The outer half of an artificial middle finger, from the middle joint to the tip, is needed 150 times a year. Its datum is the joint's 3 mm steel pin, which is gripped by a fork with an 8.8 mm gap; the piece swings on it from 28° back to 63° further shut. A link 2 mm thick, with a 5.5 mm eye, turns it: its 2.5 mm pin lies 6 mm from the joint, 54° from the line to the fingertip toward the palm side, and is pulled with up to 110 N. A silicone glove covers everything; its finger is about 15 mm wide inside and ends 52 mm beyond the joint. The fingertip presses with 10 N through a rubber pad of 10 x 6 x 1.5 mm.

The outside has to fill a glove, so it is a free-form surface, and powder-printed PA12 follows it at no extra cost. Only the pin holes are reamed afterwards.

At the joint the finger narrows to a tongue 8.4 mm wide, with 0.2 mm on each side in the fork. Its hole is printed at 3.08 mm, so it turns on the pin that the fork grips.

An arm grows from the tongue to the link's pin. A 2.6 mm slot takes the 2 mm link and widens to let it swing, leaving two cheeks of 2.9 mm. They grip the 8 mm long pin in 2.43 mm holes, and 110 N on 2 x 2.7 x 2.5 mm is about 8 MPa.

On the pulp a flat, 11 mm long, is sunk 2 mm below the finger's surface. The 1.5 mm pad lies in it and ends 0.5 mm under the glove, so it makes no lump.

The part in build123d (millimetres):

```python
"""Middle distal: the outer half of the middle finger, drawn in its place on the hand.

The origin is at the wrist, not at the joint: X runs toward the fingers, Z out of the palm, and the thumb lies toward -Y.
The joint's pin runs along Y through (147.4, -10, 48.9); the fingertip lies 69° from +X toward +Z, and its pulp faces -X.
"""

import math
from collections import defaultdict, namedtuple
from functools import cache
from build123d import *

GLOVE_WALL = 1.6
ACROSS = (-0.91, -0.73, -0.49, -0.245, 0, 0.245, 0.49, 0.73, 0.91)  # the lines that run on into fingers and webs
PALM_ROWS = [  # x on the palm, x on the back, y0, y1, z0, z1, fullness, sweep of the palm's x with y, rise with y
    (-70, -62, -32, 32, 3, 75, 2, 0, 0),  # two rows of core print
    (-55, -47, -32, 32, 3, 75, 2, 0, 0),
    (-37, -29, -34, 34, 0, 75, 1.9, 0, 0),  # cuff
    (-24, -19, -33, 33, 1, 70, 2, 0, 0),
    (-8, -6, -32, 32, 2, 68, 2.1, 0, 0),
    (8, 8, -34, 34, 1, 68, 2.3, 0, 0),
    (24, 24, -33, 34, 2, 66, 2.6, 0, 0),
    (40, 42, -35, 36, 2, 65, 2.8, 0, 0),
    (55, 62, -37, 39, 2, 65, 2.9, 0, 0),  # heel of the thumb
    (73, 82, -39, 41, 2, 67, 2.7, 0, 0.04),
    (88, 95, -41, 41, 7, 60, 2.8, -0.15, 0.04),
    (100, 110, -41, 41, 15, 50, 3.1, -0.33, 0.04),  # crease over the knuckles
    (112, 121, -41, 41, 22, 49, 3.3, -0.15, 0.05),
    (123, 132, -40.5, 40.5, 29, 51, 3.3, -0.05, 0.05),  # webs
]
CUFF_ROW, THENAR_ROW, CREASE_ROW, THENAR_LINES = 2, 8, 11, 4
FINGER_Y = {"index": -30, "middle": -10, "ring": 10, "little": 30}
FINGER_ROWS = {  # x, z, thickness, width; the last is the tip
    "index": [(137, 44, 23, 19), (148, 50, 23, 19), (155, 61, 20, 19), (157, 70, 18, 18), (158, 79, 18, 18), (160, 87, 16, 16), (162, 93, 10, 11), (163, 96)],
    "middle": [(138, 43, 22, 19), (148, 50, 22, 19), (154, 61, 21, 19), (158, 71, 18, 18), (161, 81, 19, 18), (163, 90, 17, 17), (166, 96, 11, 12), (167, 99)],
    "ring": [(136, 44, 21, 19), (146, 50, 21, 19), (152, 58, 19, 18), (158, 66, 17, 17), (162, 76, 17, 17), (164, 84, 16, 16), (167, 90, 10, 11), (168, 93)],
    "little": [(130, 46, 20, 18), (139, 52, 21, 18), (146, 58, 18, 17), (151, 63, 16, 16), (155, 68, 16, 16), (159, 72, 14, 15), (163, 75, 9, 10), (165, 77)],
}
THUMB_Y = -22
THUMB_ROWS = [(83, 69, 45, 36), (89, 77, 34, 29), (94, 85, 27, 25), (102, 93, 23, 22), (109, 99, 22, 22), (116, 103, 23, 23), (126, 107, 22, 22), (135, 112, 21, 21), (142, 117, 17, 17), (146, 120)]
FINGER_PAD = (10, 6)
PAD_THICK = 1.5
Hinge = namedtuple("Hinge", "at angle radius lip opens closes side", defaults=(30, 60, -1))
KNUCKLE_AT = {"index": (115, 31), "middle": (115, 31), "ring": (115, 31), "little": (110, 33)}
KNUCKLES = {name: Hinge(Vector(x, FINGER_Y[name], z), 30, 7.5, 82) for name, (x, z) in KNUCKLE_AT.items()}
THUMB_HINGE = Hinge(Vector(90, THUMB_Y, 77), 38, 8.5, 52, 15, 45, 1)
PHALANX, PHALANX_RISE = 37, {"index": 29, "middle": 29, "ring": 30, "little": 31}
PIN_D, LINK_PIN_D, PLAY, PRESS = 3, 2.5, 0.08, 0.07  # holes as printed; the reamer takes 0.02 more
PIN_RUNNING = PIN_D + PLAY
LINK_PIN_TIGHT = LINK_PIN_D - PRESS
TONGUE_WIDTH = 8.4
SWING_GAP = 0.4
FINGER_PITCH = 20
LINK_WIDTH = 3.5
LINK_EYE = 5.5
LINK_SLOT = 2.6
LINK_OFFSET = 5.1
LINK_BOSS = 3
LINK_LENGTHS = {"coupling": 35, "finger": 37, "little": 32.5, "thumb": 25}
ANCHOR_R, ANCHOR_ANGLE, HEEL_R = 6, -27, 6  # the coupling link crosses from its anchor before the knuckle to the heel of the next bone
Crank = namedtuple("Crank", "radius link drive side")  # side: that of the nut on which the link lies
CRANKS = {"index": Crank(10, "finger", "index", -1), "middle": Crank(10, "finger", "middle", -1), "ring": Crank(10, "finger", "ring", -1),
          "little": Crank(9.7, "little", "ring", 1), "thumb": Crank(11, "thumb", "thumb", -1)}
BED_PLAY = 0.2
Drive = namedtuple("Drive", "at nut pin_x pin_rise lift")  # the gearbox's face, the nut's length, where its pin stands, how far above the screw, and the nut's play to roof and floor
DRIVES = {**{name: Drive((38, y, 26.5), 16, 79, 4.5, 0.1) for name, y in (("index", -20), ("middle", 0), ("ring", 20))}, "thumb": Drive((36, -17, 46), 14, 77, 7, BED_PLAY)}
PALM_WALL = 2
THENAR_X = 66


def way(angle):
    """The direction in the XZ plane that rises by angle from +X."""
    return Vector(math.cos(math.radians(angle)), 0, math.sin(math.radians(angle)))


def mean(points):
    return sum(points, Vector()) / len(points)


def turns(quad):
    return [quad[k:] + quad[:k] for k in range(4)]


def palm_section(x_palm, x_back, y0, y1, z0, z1, full, sweep_back, rise):
    """Twenty points: over the palm from the thumb's side, and back under the hand."""
    half = [(s, (1 - abs(s) ** full) ** (1 / full)) for s in (*ACROSS, 1)]
    points = []
    for s, h in half + [(-s, -h) for s, h in half]:
        y, up = (y0 + y1 + s * (y1 - y0)) / 2, (h + 1) / 2
        points.append(Vector(x_back + up * (x_palm + sweep_back * y - x_back), y, z0 + up * (z1 - z0) + rise * y))
    return points


@cache
def hand_net():
    """The points of all sections, the four-sided panels between them by the part of the glove that they belong to, and the points of the webs."""
    points, zones = [], defaultdict(list)

    def keep(new):
        points.extend(new)
        return list(range(len(points) - len(new), len(points)))

    def band(a, b):
        return [(a[k], b[k], b[(k + 1) % len(a)], a[(k + 1) % len(a)]) for k in range(len(a))]

    def digit(name, loop, rows, y, first_angle):
        centres = [mean([points[i] for i in loop]), *(Vector(r[0], y, r[1]) for r in rows)]
        for k, (_, _, thick, wide) in enumerate(rows[:-1]):
            up = (centres[k + 2] - centres[k]).cross(Vector(0, 1, 0)).normalized()
            angles = [math.radians(first_angle - 360 * i / len(loop)) for i in range(len(loop))]
            ring = keep([centres[k + 1] + Vector(0, wide / 2 * math.cos(a), 0) + up * (thick / 2 * math.sin(a)) for a in angles])
            zones[name + " root" if k == 0 else name] += band(loop, ring)
            loop = ring
        tip, = keep(centres[-1:])
        zones[name] += [(loop[k - 1], tip, loop[k + 1], loop[k]) for k in range(0, len(loop), 2)]

    rings = [keep(palm_section(*row)) for row in PALM_ROWS]
    end, = keep([mean(points[:20])])
    zones["print"] += [(rings[0][k], rings[0][k + 1], end, rings[0][k - 1]) for k in range(0, 20, 2)]
    owners = ["index"] * 2 + ["middle"] * 2 + ["ring"] * 2 + ["little"] * 6 + ["ring"] * 2 + ["middle"] * 2 + ["index"] * 4
    for row, (a, b) in enumerate(zip(rings, rings[1:])):
        for line, quad in enumerate(band(a, b)):
            if row >= CREASE_ROW:
                zones[owners[line] + " root"].append(quad)
            elif row < THENAR_ROW or THENAR_LINES <= line < 19:
                zones["print" if row < CUFF_ROW else "palm"].append(quad)
            elif line == 19:
                zones["thumb root"].append(quad)
    last = rings[-1]
    webs = [last[19], *keep([(points[last[k]] + points[last[18 - k]]) / 2 + way(30) * 2 for k in (2, 4, 6)]), last[9]]
    for k, (name, y) in enumerate(FINGER_Y.items()):
        digit(name, [*last[2 * k:2 * k + 3], webs[k + 1], *last[16 - 2 * k:19 - 2 * k], webs[k]], FINGER_ROWS[name], y, 135)
    sides = rings[THENAR_ROW + 1:CREASE_ROW]
    thenar = [*rings[THENAR_ROW][:THENAR_LINES + 1], *(r[THENAR_LINES] for r in sides), *rings[CREASE_ROW][THENAR_LINES::-1], *(r[0] for r in sides[::-1])]
    digit("thumb", thenar, THUMB_ROWS, THUMB_Y, 145)
    return points, zones, webs[1:-1]


def handles(points):
    """The inner control point at each corner of each panel, and the point of the surface at each corner."""
    corners = [t for quads in hand_net()[1].values() for q in quads for t in turns(q)]
    around = defaultdict(list)
    for a, b, _, _ in corners:
        around[a].append(b)
    inner = {(a, b): (points[a] * len(around[a]) + (points[b] + points[d]) * 2 + points[c]) / (len(around[a]) + 5) for a, b, c, d in corners}
    return inner, [mean([inner[a, b] for b in around[a]] or [p]) for a, p in enumerate(points)]


def fair(targets, passes):
    """Control points whose smooth surface runs through the targets."""
    points = targets
    for _ in range(passes):
        points = [p + t - s for p, t, s in zip(points, targets, handles(points)[1])]
    return points


@cache
def hand_cage():
    """The skin's control points, and how each moves for a millimetre outward."""
    points = fair(hand_net()[0], 3)
    inner, _ = handles(points)
    normals = [Vector() for _ in points]
    for a, b, _, d in (t for quads in hand_net()[1].values() for q in quads for t in turns(q)):
        normals[a] += inner[a, b].cross(inner[a, d])
    for web in hand_net()[2]:
        normals[web] = way(30)
    return points, fair([n / (n.length or 1) for n in normals], 3)


@cache
def skin_panels(depth):
    """The 4 x 4 control points of each panel, at that depth under the skin."""
    inner, on = handles([p - n * depth for p, n in zip(*hand_cage())])
    quads = [q for some in hand_net()[1].values() for q in some]
    edge = {(a, d): (inner[a, b] + inner[a, d]) / 2 for q in quads for a, b, _, d in turns(q)}
    return {(a, b, c, d): [[on[a], edge[a, d], edge[d, a], on[d]], [edge[a, b], inner[a, b], inner[d, a], edge[d, c]],
                           [edge[b, a], inner[b, c], inner[c, d], edge[c, d]], [on[b], edge[b, c], edge[c, b], on[c]]] for a, b, c, d in quads}


def panels(*zones):
    """The panels of those zones; of the whole hand, if none is named."""
    return [q for zone, quads in hand_net()[1].items() if zone in zones or not zones for q in quads]


def skin_faces(quads, depth):
    return [Face.make_bezier_surface(skin_panels(depth)[q]) for q in quads]


def knit(faces):
    return Solid(Shell(faces))


@cache
def hand_form(depth):
    """The whole hand as one solid, that far under the skin."""
    return knit(skin_faces(panels(), depth))


ADD, CUT, KEEP = Mode.ADD, Mode.SUBTRACT, Mode.INTERSECT
X = Vector(1, 0, 0)
Y = Vector(0, 1, 0)


def about(size, middle=0):
    return middle - size / 2, middle + size / 2


def polar(radius, angle):
    return radius * math.cos(math.radians(angle)), radius * math.sin(math.radians(angle))


def facing(point, direction):
    return Plane(Vector(point), z_dir=direction)


def slab(xs, ys, zs, mode=ADD, on=Plane.XY):
    with BuildSketch(on.offset(zs[0])) as outline:
        with Locations((sum(xs) / 2, sum(ys) / 2)):
            Rectangle(xs[1] - xs[0], ys[1] - ys[0])
    extrude(outline.sketch, zs[1] - zs[0], dir=on.z_dir, mode=mode)


def rounds(d, zs, spots=((0, 0),), mode=ADD, on=Plane.XY):
    with BuildSketch(on.offset(zs[0])) as outline:
        with Locations(*spots):
            Circle(d / 2)
    extrude(outline.sketch, zs[1] - zs[0], dir=on.z_dir, mode=mode)


def holes(d, zs, spots=((0, 0),), on=Plane.XY):
    rounds(d, zs, spots, CUT, on)


def sector(angles, inner, zs, mode, on, outer=90):
    with BuildSketch(on.offset(zs[0])) as outline:
        Polygon((0, 0), *(polar(outer, angles[0] + (angles[1] - angles[0]) * k / 6) for k in range(7)), align=None)
        if inner:
            Circle(inner, mode=CUT)
    extrude(outline.sketch, zs[1] - zs[0], dir=on.z_dir, mode=mode)


def turned(profile, mode=ADD, on=Plane.XY):
    """Revolves the corners (radius, z) about the plane's Z axis."""
    with BuildSketch(Plane(on.origin, on.x_dir, -on.y_dir)) as outline:
        Polygon(*profile, align=None)
    revolve(outline.sketch.faces(), Axis(on.origin, on.z_dir), mode=mode)


def lobe(radius, tip, tip_radius, zs, mode, on):
    """A hub and a smaller boss at tip, joined by their tangents."""
    heading, spread = math.degrees(math.atan2(tip[1], tip[0])), math.degrees(math.acos((radius - tip_radius) / math.hypot(*tip)))
    with BuildSketch(on.offset(zs[0])) as outline:
        with BuildLine():
            hub, boss = CenterArc((0, 0), radius, heading + spread, 360 - 2 * spread), CenterArc(tip, tip_radius, heading - spread, 2 * spread)
            Line(hub @ 1, boss @ 0)
            Line(boss @ 1, hub @ 0)
        make_face()
    extrude(outline.sketch, zs[1] - zs[0], dir=on.z_dir, mode=mode)


def bore(d, zs, on, lead_in=0.3):
    turned([(0, zs[0]), *plain(d, *zs, -lead_in), (0, zs[1])], CUT, on)


def plain(d, z0, z1, edge):
    """The corners of a cylinder with both edges broken; a negative edge for a bore."""
    return [(d / 2 - edge, z0), (d / 2, z0 + abs(edge)), (d / 2, z1 - abs(edge)), (d / 2 - edge, z1)]


def tip_plane(name, before=0.0):
    """At the end bone of a digit: X toward the tip, Z out of the pulp; with the digit's thickness there."""
    rows, y, side = (THUMB_ROWS, THUMB_Y, -1) if name == "thumb" else (FINGER_ROWS[name], FINGER_Y[name], 1)
    a, b = (Vector(r[0], y, r[1]) for r in rows[-4:-2])
    return Plane(b + (a - b) * before, b - a, (b - a).cross(Y) * side), rows[-3][2] + (rows[-4][2] - rows[-3][2]) * before


MIDDLE_JOINTS = {name: Hinge(h.at + way(PHALANX_RISE[name]) * PHALANX, 44 if name == "little" else 56, 6.5, 43, 33, 66) for name, h in KNUCKLES.items()}
ROOTS = {**KNUCKLES, "thumb": THUMB_HINGE}


def rise(v):
    return math.degrees(math.atan2(v.Z, v.X))


def turn_between(a, b):
    return (rise(b) - rise(a) + 180) % 360 - 180


def meet(centre, radius, other, length, side):
    """The pin of a crank about centre, whose link of that length ends at other."""
    span = math.hypot((other - centre).X, (other - centre).Z)
    return centre + way(rise(other - centre) + side * math.degrees(math.acos((radius ** 2 + span ** 2 - length ** 2) / (2 * radius * span)))) * radius


def nut_pin(name, travel=0):
    """In the plane of that digit's link; the nut travels toward its motor."""
    crank = CRANKS[name]
    (_, y, z), _, x, pin_rise, _ = DRIVES[crank.drive]
    return Vector(x - travel, y + crank.side * LINK_OFFSET, z + pin_rise)


def crank_pin(name, travel=0):
    h, crank, nut = ROOTS[name], CRANKS[name], nut_pin(name, travel)
    return meet(Vector(h.at.X, nut.Y, h.at.Z), crank.radius, nut, LINK_LENGTHS[crank.link], h.side)


def stroke(name):
    """The travels of that digit's nut with the hand open and shut."""
    lead = CRANKS[name].drive
    h, crank, nut = ROOTS[lead], CRANKS[lead], nut_pin(lead)
    pins = [h.at + way(rise(crank_pin(lead) - h.at) - h.side * turn) * crank.radius for turn in (-h.opens, h.closes)]
    return [nut.X - pin.X + math.sqrt(LINK_LENGTHS[crank.link] ** 2 - (pin.Z - nut.Z) ** 2) for pin in pins]


def root_turn(name, travel):
    return turn_between(crank_pin(name) - ROOTS[name].at, crank_pin(name, travel) - ROOTS[name].at)


def anchor_pin(name, travel=0):
    return KNUCKLES[name].at + way(ANCHOR_ANGLE) * ANCHOR_R


def middle_pin(name, travel=0):
    return KNUCKLES[name].at + way(PHALANX_RISE[name] + root_turn(name, travel)) * PHALANX


def heel_pin(name, travel=0):
    return meet(middle_pin(name, travel), HEEL_R, anchor_pin(name), LINK_LENGTHS["coupling"], -1)


def swing(name, start, end, travel):
    """How far the line from one pin to another has turned."""
    return turn_between(end(name) - start(name), end(name, travel) - start(name, travel))


def hinge_plane(h):
    """X along the moving link, Y toward the side that it closes to, Z along the pin."""
    return Plane(h.at, way(h.angle), Y * h.side)


def pin_plane(point):
    return Plane(point, X, -Y)


def link_room(pin, headings):
    """A slot for the eye of a link, which leaves the pin between these two headings."""
    plane, slot, reach = pin_plane(pin), about(LINK_SLOT), 14
    first, last = sorted(a % 360 for a in headings)
    holes(LINK_EYE + 2 * SWING_GAP, slot, on=plane)
    sector((first, last), 0, slot, CUT, plane, reach)
    for heading in (first, last):
        slab((0, reach), about(LINK_WIDTH + 2 * SWING_GAP), slot, CUT, Plane(pin, way(heading), -Y))


def crank_room(name):
    link_room(crank_pin(name), [rise(nut_pin(name, t) - crank_pin(name, t)) - root_turn(name, t) for t in stroke(name)])
    holes(LINK_PIN_TIGHT, (-20, 20), on=pin_plane(crank_pin(name)))


def tongue_arm(h, pin):
    with BuildPart() as arm:
        lobe(h.radius - 1.5, ((pin - h.at).X, (pin - h.at).Z), LINK_BOSS, about(TONGUE_WIDTH), ADD, pin_plane(h.at))
        chamfer(arm.edges().filter_by(Axis.Y, reverse=True), 0.8)
    return arm.part


def tongue(h, pin):
    """A disc that runs on the hinge's pin, with an arm for a link."""
    plane, (low, high) = hinge_plane(h), about(TONGUE_WIDTH)
    sector((h.lip, 270), h.radius, (-40, 40), CUT, plane)
    holes(2 * (h.radius + SWING_GAP), (-40, low), on=plane)
    holes(2 * (h.radius + SWING_GAP), (high, 40), on=plane)
    add(tongue_arm(h, pin))
    bore(PIN_RUNNING, (low, high), plane)


def pad_plane(name):
    plane, thick = tip_plane(name, 0.8 if name == "little" else 0.5)
    return plane.offset(thick / 2 - GLOVE_WALL - PAD_THICK - 0.5)


@cache
def digit_form(name):
    """What lies under the glove of one digit."""
    with BuildPart() as form:
        add(hand_form(GLOVE_WALL))
        if name == "thumb":
            with BuildSketch(Plane.XZ.offset(-THUMB_Y)):
                Polygon((THENAR_X, 48), (105, 48), (118, 75), (150, 105), (150, 130), (THENAR_X, 130), align=None)
            extrude(amount=22, both=True, mode=KEEP)
        else:
            with BuildSketch(Plane.XZ.offset(-FINGER_Y[name])):
                Polygon((99, 10), (190, 10), (190, 105), (148, 105), (116, 52), (109, 46), (99, 46), align=None)
            extrude(amount=FINGER_PITCH / 2 - 0.6, both=True, mode=KEEP)
    return form.part


def thumb_hollow():
    """The thumb is a shell, with two holes in its side for the powder."""
    first, last = (Vector(row[0], THUMB_Y, row[1]) for row in THUMB_ROWS[3:7:3])
    with BuildPart() as hollow:
        add(hand_form(GLOVE_WALL + PALM_WALL))
        slab((-6, (last - first).length - 3), about(30), about(30), KEEP, Plane(first, last - first, Y))
        for share in (0, 0.75):
            rounds(5, (0, 15), on=facing(first + (last - first) * share, Y))
    return hollow.part


name = "middle"

with BuildPart() as bone:
    add(digit_form(name))
    if name == "thumb":
        tongue(THUMB_HINGE, crank_pin(name))
        crank_room(name)
        add(thumb_hollow(), mode=CUT)
    else:
        tongue(MIDDLE_JOINTS[name], heel_pin(name))
        link_room(heel_pin(name), [rise(anchor_pin(name) - heel_pin(name, t)) - swing(name, middle_pin, heel_pin, t) for t in stroke(name)])
        holes(LINK_PIN_TIGHT, (-20, 20), on=pin_plane(heel_pin(name)))
    slab(about(FINGER_PAD[0] + 1), (-12, 12), (0, 6), CUT, pad_plane(name))

result = bone.part
```
